Please design the pin on which a 15 kg brush head rolls, by 2.3° either way. It stays in the head. When the head is hung on the robot, the pin slides into a link.

Datum is the link's end face. The link has a 24 mm bore, 44 mm deep. A 6 mm lock pin crosses it 20 mm inside, 11.5 mm off the axis, and must go in at any roll angle. On the head's side are two polymer bushes of 20 mm bore, with sleeves at 1.7 to 21.7 and 68.3 to 88.3 mm. Their flanges face outward and end at 0.2 and 89.8 mm.

If one end of the head hits an obstacle, the pin bends with 280 N m. Water and grit reach it. Make 100 a year.

Bending decides the material. The weakest place outside the link is 19.4 mm across, where 280 N m gives 390 MPa. That would bend plain 303 stainless, so I use 420, turned with stock on both diameters, then hardened, tempered and ground. The hard surface also suits the polymer bushes.

The 23.96 mm stub fills the link's bore. Its step down to the 19.96 mm shank makes a shoulder for the first flange. A washer on an M8 end screw holds the second, so the pin stays in the head. A 90 mm shank leaves 0.4 mm of end play. The 2 mm relief at the shoulder lets the grinding wheel run out. If the corners at both ends of its floor were square, a crack could start there in the hardened steel, just where the pin bends most. So the corner at the shoulder has a 0.3 mm radius, which still clears the bush, and the one at the shank has 0.25 mm, as the step there is only 0.28 mm high. The peak stress, at the shoulder, is then about 2.9 x 390 = 1130 MPa, and 420 tempered at 200 to 300 °C yields only above 1300 MPa.

A groove all round the stub takes the lock pin at any angle and clears it by 0.2 mm. Its floor is 16.6 mm across. About half the bending is left there, roughly 340 MPa.

The part in FreeCAD (millimetres):

```python
"""Roll pin."""

import math

import FreeCAD as App
import Part
from FreeCAD import Vector

PITCH = {3: 0.5, 4: 0.7, 5: 0.8, 6: 1.0, 8: 1.25, 10: 1.5, 12: 1.75, 16: 2.0}  # ISO 261, coarse
LINK_L = 128
LOCK_PIN_D = 6
LOCK_PIN_AT = (108, -11.5)
ROLL_STUB, ROLL_SHANK_L, ROLL_PIN_PLAY, ROLL_RELIEF = (24, 44), 90, 0.04, (19.4, 2)  # the stub slides into the link's nose
ROLL_PIN = 20
RELIEF_RADII = (0.3, 0.25)  # in the relief's corners, at the shoulder and at the shank's low step


def polyline(*points):
    return Part.makePolygon([Vector(r, 0, z) for r, z in points]).Edges


def arc(*points):
    return [Part.Arc(*[Vector(r, 0, z) for r, z in points]).toShape()]


def drill(shape, z, d, depth):
    return shape.cut(Part.makeCylinder(d / 2, depth, Vector(0, 0, z - depth)))


def tap(shape, z, d, depth):
    """A blind thread, with the tap drill's hole three pitches deeper."""
    pitch = PITCH[d]
    shape = drill(shape, z, d, depth)
    return drill(shape, z, round(d - pitch + 0.001, 1), depth + 3 * pitch)


LOCK_GROOVE_W, LOCK_GROOVE_Z = LOCK_PIN_D + 0.4, LOCK_PIN_AT[0] - LINK_L
LOCK_GROOVE_D = 2 * abs(LOCK_PIN_AT[1]) - LOCK_GROOVE_W


def roll_pin_section():
    stub_r = (ROLL_STUB[0] - ROLL_PIN_PLAY) / 2
    shank_r = (ROLL_PIN - ROLL_PIN_PLAY) / 2
    bottom, top = -ROLL_STUB[1], ROLL_SHANK_L
    edge = 1.5
    shoulder_edge = 0.3 * (stub_r - shank_r)

    groove_r = LOCK_GROOVE_W / 2
    groove_x = LOCK_GROOVE_D / 2 + groove_r
    groove_low, groove_high = LOCK_GROOVE_Z - groove_r, LOCK_GROOVE_Z + groove_r

    relief_r, relief_z = ROLL_RELIEF[0] / 2, ROLL_RELIEF[1]
    r0, r1 = RELIEF_RADII
    k = 1 - math.sqrt(0.5)

    edges = polyline((0, bottom), (stub_r - edge, bottom), (stub_r, bottom + edge),
                     (stub_r, groove_low), (groove_x, groove_low))
    edges += arc((groove_x, groove_low), (LOCK_GROOVE_D / 2, LOCK_GROOVE_Z), (groove_x, groove_high))
    edges += polyline((groove_x, groove_high), (stub_r, groove_high), (stub_r, -shoulder_edge),
                      (stub_r - shoulder_edge, 0), (relief_r + r0, 0))
    edges += arc((relief_r + r0, 0), (relief_r + k * r0, k * r0), (relief_r, r0))
    edges += polyline((relief_r, r0), (relief_r, relief_z - r1))
    edges += arc((relief_r, relief_z - r1), (relief_r + k * r1, relief_z - k * r1), (relief_r + r1, relief_z))
    edges += polyline((relief_r + r1, relief_z), (shank_r, relief_z), (shank_r, top - edge),
                      (shank_r - edge, top), (0, top), (0, bottom))
    return Part.Face(Part.Wire(edges))


def make_roll_pin():
    """Stays in the head's bushes, between its shoulder at z = 0 and a washer. The groove takes the lock pin at any turn"""
    pin = roll_pin_section().revolve(Vector(0, 0, 0), Vector(0, 0, 1), 360)
    return tap(pin, ROLL_SHANK_L, 8, 16)


result = make_roll_pin()
Part.show(result)
```
